- Right front leg of a running toy lizard. The hand slides on the floor; a child can turn the leg and it stays as set.
- Datum: shoulder axis at the toy's mid-plane; x forward, y outward, z up, mm.
- Socket: two shell halves close round the leg. Bore 6.8 from y 13.5 to 16.2, then 9.8 farther out.
- Detent: a 1.1 mm spring wire lies parallel to the axis, above it, reaching y 14.2. Unloaded, its centre is 5.5 above the axis. It is to click every 20° and hold about 0.1 N·m.
- Travel: 40° each way. Behind the axis the shells leave a gap from 40° below to 60° above the horizontal. The ledge at its lower end begins at 5.2 mm radius, the one at its upper end at 6.
- The hand meets the floor about 19 below the axis. The hind leg sweeps to 27 behind it.
- 100,000 a year.

As the shells close round the shoulder, the leg needs no fastener. A 6.6 mm plug turns in the bore, and a 10 mm flange behind it, 2.2 mm thick, keeps the leg from being pulled out.

The flange also does the clicking. Its top is raised to 5.8 mm radius and has five V notches, 0.85 mm deep and 20° apart. The wire sits 0.2 mm lifted in a notch, so there is no slack. A 20° wide lug at the back, reaching 8 mm radius, meets the shells after 40° each way. The hand then always stays ahead of the shoulder, clear of the hind leg.

I make it solid, in injection-moulded PVC, tough enough for a part that is dragged and twisted. The arm reaches out past the neck, then forward and down. The five fingers are spread flat at one height, so the mould parts through them, and their creases fade toward that line.

The part in CadQuery (millimetres):

```python
"""Front leg right.

The origin is the toy's hip axle at the mid-plane, and the snout points to -X: the shoulder axis lies at x -67, z 5.
The leg is built as the left one, on -Y, and mirrored to +Y at the end.
"""

import math
import cadquery as cq

DRAFT = 0.7  # bosses and ribs
SCALE_DEPTH = 0.3
FINE_DEPTH = 0.2
SHOULDER_X, SHOULDER_Z, SHOULDER_RANGE, SHOULDER_STEP = -67, 5, 40, 20
SOCKET_Y = (13.5, 16.2)
ARM_PLUG_D = 6.6
ARM_FLANGE_D = 10
ARM_FLANGE_Y = (11, 13.2)
NOTCH_R, NOTCH_DEPTH, LUG_R, LUG_ANGLE = 5.8, 0.85, 8, 20  # the lug stops the arm well short of the hind leg
ARM = ((SHOULDER_X, -14, SHOULDER_Z, 4, 4.3), (SHOULDER_X, -19, 4.5, 4, 4.3), (-66.5, -25, 1, 3.9, 4.3), (-69, -29, -3.5, 3.8, 4.3),
       (-75.5, -29.5, -7.2, 3.6, 4.1), (-83.5, -28, -10.5, 2.8, 3.3), (-91, -27.5, -11.5, 2.5, 6))
ARM_SCALES, ARM_SCALE_PITCH, ARM_SCALE_GROOVE = (-85, -19.5), 4, 0.4  # from the wrist (x) to the shoulder (y)
HAND_X, HAND_Y, HAND_Z, FINGERS = -88, -27.5, -11.5, ((-94, -19, 2.1), (-101, -22, 2.25), (-105, -27, 2.4), (-102.5, -32, 2.3), (-97, -36, 2.2))  # tips: x, y, radius
FINGER_JOINTS = ((0, 0.9), (0.3, 0.55), (0.55, 0.25), (0.75, 0.45), (1, 0))  # how far along, how much thinner than the tip
FINGER_CREASES = (0.55, 0.7, 0.85)  # how far along


def even(rows, count, steps):
    """Rows at even steps, on curves that pass through the given ones and never overshoot them."""
    rates = [[(v - u) / h for u, v in zip(a, b)] for a, b, h in zip(rows, rows[1:], steps)]
    slopes = [rates[0], *([2 * p * q / (p + q) if p * q > 0 else 0 for p, q in zip(a, b)] for a, b in zip(rates, rates[1:])), rates[-1]]
    out = []
    for i in range(count):
        s, k = i * sum(steps) / (count - 1), 0
        while k < len(steps) - 1 and s > steps[k]:
            s, k = s - steps[k], k + 1
        t, h = s / steps[k], steps[k]
        out.append([(1 + 2 * t) * (1 - t) ** 2 * a + t * (1 - t) ** 2 * h * p + t * t * (3 - 2 * t) * b + t * t * (t - 1) * h * q
                    for a, b, p, q in zip(rows[k], rows[k + 1], slopes[k], slopes[k + 1])])
    return out


def oval(centre, u, v):
    points = [centre + u * math.cos(k * math.pi / 6) + v * math.sin(k * math.pi / 6) for k in range(12)]
    return cq.Wire.assembleEdges([cq.Edge.makeSpline(points, periodic=True, parameters=list(range(13)))])


def limb(rows, across, count=14):
    """A finger, limb or ridge with round ends; each row's first half thickness lies toward across."""
    rows = list(rows)
    for way in (1, -1):
        a, b = rows[::way][:2]
        out = (cq.Vector(*a[:3]) - cq.Vector(*b[:3])).normalized() * min(a[3:])
        cap = [(*(cq.Vector(*a[:3]) + out * math.cos(math.radians(t))).toTuple(), *(r * math.sin(math.radians(t)) for r in a[3:]))
               for t in (15, 40, 65)]
        rows = (cap + rows[::way])[::way]
    rows, rings = even(rows, count, [math.dist(a, b) ** 0.6 for a, b in zip(rows, rows[1:])]), []
    for before, r, after in zip([rows[0], *rows], rows, [*rows[1:], rows[-1]]):
        ahead = (cq.Vector(*after[:3]) - cq.Vector(*before[:3])).normalized()
        v = ahead.cross(cq.Vector(*across)).normalized()
        rings.append(oval(cq.Vector(*r[:3]), v.cross(ahead) * r[3], v * r[4]))
    return cq.Workplane(obj=cq.Solid.makeLoft(rings))


def digit(root, tip, r, pull):
    """A finger or toe from root to tip, with creases across it that fade toward the parting."""
    along = tip - root
    joints = [((root + along * t).toTuple(), r - less) for t, less in FINGER_JOINTS]
    creases = (
        cq.Workplane(cq.Plane(root, along, cq.Vector(*pull)))
        .pushPoints([(along.Length * t, 0) for t in FINGER_CREASES])
        .box(ARM_SCALE_GROOVE, 2 * (r + 1), 4 * r)
        .cut(limb([(*p, thick - FINE_DEPTH, thick + 0.1) for p, thick in joints], pull, 22))
    )
    return limb([(*p, thick, thick) for p, thick in joints], pull, 22).cut(creases)


def arm_flange():
    """Seen from the left: notches on top and the lug behind"""
    high = 8
    plane = cq.Workplane("XZ", origin=(SHOULDER_X, 4 - ARM_FLANGE_Y[0], SHOULDER_Z))
    lug = math.radians(LUG_ANGLE)
    flange = (
        plane.circle(NOTCH_R).extrude(high)
        .intersect(plane.center(0, ARM_FLANGE_D / 2).rect(ARM_FLANGE_D - 0.6, ARM_FLANGE_D).extrude(high))
        .union(plane.circle(ARM_FLANGE_D / 2).extrude(high))
        .union(plane.polyline([(0, 0), (LUG_R, 0), (LUG_R * math.cos(lug), LUG_R * math.sin(lug))]).close().extrude(high))
    )
    for angle in range(90 - SHOULDER_RANGE, 90 + SHOULDER_RANGE + 1, SHOULDER_STEP):
        notch = (
            plane.transformed(rotate=(0, 0, angle))
            .center(NOTCH_R - NOTCH_DEPTH + math.sqrt(2), 0)
            .polygon(4, 2 * math.sqrt(2))
            .extrude(high)
        )
        flange = flange.cut(notch)

    # both faces draft away from the shoulder axis
    near, far = -ARM_FLANGE_Y[0] - 0.1, 0.1 - ARM_FLANGE_Y[1]
    more = LUG_R * math.tan(math.radians(DRAFT))
    drafted = (
        cq.Workplane("YZ", origin=(SHOULDER_X - 10, 0, SHOULDER_Z))
        .polyline([(near + more, 0), (near, LUG_R), (far, LUG_R), (far - more, 0), (far, -LUG_R), (near, -LUG_R)])
        .close()
        .extrude(20)
    )
    return drafted.intersect(flange)


def make_front_leg_left():
    wrist, shoulder = ARM_SCALES
    down = (0, 0, -1)
    centres = [(x, HAND_Y) for x in range(wrist - ARM_SCALE_PITCH, SHOULDER_X + 5 * ARM_SCALE_PITCH, ARM_SCALE_PITCH)]
    lattice = (
        cq.Sketch()
        .push(centres)
        .rect(ARM_SCALE_GROOVE, 40, angle=35)
        .rect(ARM_SCALE_GROOVE, 40, angle=-50)
        .reset()
        .push([(wrist + 13, shoulder - 8.5)])
        .rect(26, 17, mode="i")
        .reset()
        .clean()
    )
    grooves = (
        cq.Workplane("XY", origin=(0, 0, -16))
        .placeSketch(lattice)
        .extrude(32)
        .cut(limb([(x, y, z, a - SCALE_DEPTH, b + 0.1) for x, y, z, a, b in ARM], down, 16))  # they fade toward the parting
    )
    socket = (
        cq.Workplane("XY", origin=(SHOULDER_X, -SOCKET_Y[1] - 0.1, -5))
        .box(12, SOCKET_Y[1] + 0.1, 20, centered=(True, False, False))
    )
    part = limb(ARM, down, 16).cut(grooves).cut(socket)
    for x, y, r in FINGERS:
        root, tip = cq.Vector(HAND_X, HAND_Y + (y - HAND_Y) * 0.25, HAND_Z), cq.Vector(x, y, HAND_Z)
        part = part.union(digit(root, tip, r, down))
    plug = (
        cq.Workplane("XZ", origin=(SHOULDER_X, 0.5 - ARM_FLANGE_Y[1], SHOULDER_Z))
        .circle(ARM_PLUG_D / 2)
        .extrude(SOCKET_Y[1] + 0.6 - (ARM_FLANGE_Y[1] - 0.5))
    )
    return part.union(plug).union(arm_flange())


result = make_front_leg_left().mirror("XZ")
```
